An air filter-regulator has to be held upright inside a bench machine. Datum: x from the cabinet's middle, y from the regulator's axis, z from the top of the base plate.

The regulator's axis is at x = 72. Its body is 40 mm square with its top face at z = 103. Above that an M30 x 1.5 neck stands 12 mm high and takes a 6 mm thick panel nut. The filter bowl below ends at z = 9 and drains through the base. The base has two M4 threads at x = 37, y = -8 and +14, tightened from above.

Another unit fills the space up to x = 46 for y below -15, between z = 79 and 107, with a screw standing out to x = 55 at y = -33, and may be shifted 1 mm toward you. A vibrating drive reaches x = 21. Allow for a 50 N push on the regulator's knob, whose top is at z = 141 and which a hand reaches from the side, through a hatch in the cabinet's left wall. The air is filtered here, so expect some damp. 400 pieces a year.

The regulator hangs by its neck, so the bracket needs a shelf at z = 103, an upright and a foot. One strip of 2 mm S355MC steel, 44 mm wide, gives all three with two bends. It is zinc plated against the damp.

The upright has little choice of place. The neighbour can come to x = 47 and the regulator's body begins at 52, so the upright stands from 48 to 50. The foot turns away from the regulator. That keeps the drain free, and a key reaches both screws from above without meeting the shelf.

The neck passes a 30.4 mm hole, which leaves 6.8 mm of sheet on each side under the nut. A 50 N push straight down acts 23 mm from the upright: 1,150 N mm over a section modulus of 44 x 2² / 6 = 29 mm³ is 39 MPa, well below yield. From the side the same push acts 141 mm above the base: 7,050 N mm makes about 240 MPa at the foot's bend, and soft mild steel sheet can yield from 140 MPa, so it could stay bent. That is why the strip is S355MC, which yields at 355 MPa and takes the same bends. The knob still gives by about 7 mm under that push, but springs back. The foot holes are 4.5 mm for the M4 screws.

The part in FreeCAD (millimetres):

```python
"""Regulator bracket, of S355MC: a push on the knob from the side could leave soft mild steel bent."""

import FreeCAD as App
import Part
from FreeCAD import Vector

FOOT_H = 50
PLATE = 8
DECK = FOOT_H + PLATE
GAUGE_Y = 127
GAUGE_Z = 143
REGULATOR_X = 72
REGULATOR_SEAT = 18
REGULATOR_NECK = 30
BRACKET_T, BRACKET_X, BRACKET_W, BRACKET_SCREWS = 2, 48, 44, [(37, GAUGE_Y - 8), (37, GAUGE_Y + 14)]
CLEARANCE = {2: 2.2, 2.5: 2.9, 3: 3.4, 4: 4.5, 5: 5.5}


def rod(d, z0, z1, place=Vector()):
    return Part.makeCylinder(d / 2, z1 - z0, place + Vector(0, 0, z0))


def edges_at(shape, corners):
    """The edges across the width of the sheet at the given (x, z) corners."""
    return [e for e in shape.Edges
            if any(e.CenterOfMass.distanceToPoint(Vector(x, 0, z)) < 0.01 for x, z in corners)]


BRACKET_TOP = GAUGE_Z + REGULATOR_SEAT - DECK
BRACKET_LINE = [(BRACKET_X - 18, 0), (BRACKET_X + BRACKET_T, 0), (BRACKET_X + BRACKET_T, BRACKET_TOP), (REGULATOR_X + 22, BRACKET_TOP)]
other = [(BRACKET_X - 18, BRACKET_T), (BRACKET_X, BRACKET_T), (BRACKET_X, BRACKET_TOP + BRACKET_T), (REGULATOR_X + 22, BRACKET_TOP + BRACKET_T)]

points = [Vector(x, -BRACKET_W / 2, z) for x, z in BRACKET_LINE + other[::-1]]
section = Part.Face(Part.makePolygon(points + points[:1]))
bracket = section.extrude(Vector(0, BRACKET_W, 0))

# inner bend radius BRACKET_T
bracket = bracket.makeFillet(2 * BRACKET_T, edges_at(bracket, [BRACKET_LINE[1], other[2]]))
bracket = bracket.makeFillet(BRACKET_T, edges_at(bracket, [other[1], BRACKET_LINE[2]]))

holes = [rod(REGULATOR_NECK + 0.4, 0, BRACKET_T, Vector(REGULATOR_X, 0, BRACKET_TOP))]
for x, y in BRACKET_SCREWS:
    holes.append(rod(CLEARANCE[4], 0, BRACKET_T, Vector(x, y - GAUGE_Y, 0)))

result = bracket.cut(holes)
Part.show(result)
```
